An aspirator's vacuum regulator is closed at both ends by a nut, and one design should serve both. At each end it draws a 32.4 mm flange against the valve body, which has a male M35 x 1.5 thread.

Take the flange's outer face as datum. At the upper end the body's thread begins 5 mm in and is 9.5 mm long; a 29 mm dome passes out through the nut. At the lower end the thread begins 3.5 mm in and is 11 mm long; a 19 mm neck passes out, and the regulator's base lies only 3.5 mm beyond the flange. A boss on the body's side limits the nut to 15 mm inward of the datum.

The nut squeezes a rubber ring 2 mm thick to 1.6 mm. Vacuum presses the joints together and adds no load. It is tightened by hand, without a tool, and wiped with ethanol. We need 6,000 a year, two per product.

One nut for both ends must suit the larger dome and the tighter gap. Its hole is 29.6 mm, 0.3 mm clear of the dome all round, and its lip still covers 1.4 mm of the flange's edge. The lip is 2.5 mm thick, which leaves 1 mm to the regulator's base.

Inside the lip a plain bore of 33.3 mm takes the flange. The thread starts 2.8 mm in, before the body's thread begins at either end. The skirt reaches 14 mm in, 1 mm short of the limit. It engages 9 mm of thread above and 10.5 mm below.

The nut is injection moulded in acetal, which slides easily as it is tightened, on a core that unscrews. For fingers there are 16 ribs, 3.6 mm wide and 0.6 mm high at the mouth. They run along the axis, so the mould opens without slides.

CAD program (build123d, mm):

```python
"""Union nut."""

from build123d import *

M35 = (35, 1.5)
UNION_D, UNION_H, UNION_LIP, UNION_FLANGE = 40, 16.5, 2.5, 32.4
DOME_D = 29


def turned(*points, mode=Mode.ADD):
    """Revolves the outline (radius, height) about Z; a third number rounds that corner."""
    with BuildSketch(Plane.XZ) as outline:
        Polygon(*[p[:2] for p in points], align=None)
        for p in points:
            if len(p) > 2:
                fillet(outline.vertices().sort_by_distance((p[0], p[1], 0))[0], p[2])
    return revolve(outline.sketch, Axis.Z, mode=mode)


def ribs(count, d, width, z0, z1):
    """Grip ribs whose crests lie on d at z0."""
    with BuildSketch(Plane.XY.offset(z0)) as crests:
        with PolarLocations(d / 2 - 0.9, count):
            Rectangle(1.8, width)
    extrude(crests.sketch, z1 - z0, taper=0.7)


with BuildPart() as nut:                                # its lip bears on z = 0
    mouth = UNION_LIP - UNION_H
    turned((M35[0] / 2, mouth), (UNION_D / 2 - 0.4, mouth), (UNION_D / 2 - 0.6, UNION_LIP, 0.8), (DOME_D / 2 + 0.3, UNION_LIP), (DOME_D / 2 + 0.3, 0),
           (UNION_FLANGE / 2 + 0.43, 0), (UNION_FLANGE / 2 + 0.48, -2.8), (M35[0] / 2, -2.8))
    ribs(16, UNION_D + 0.4, 3.6, mouth, UNION_LIP - 0.8)

result = nut.part
```
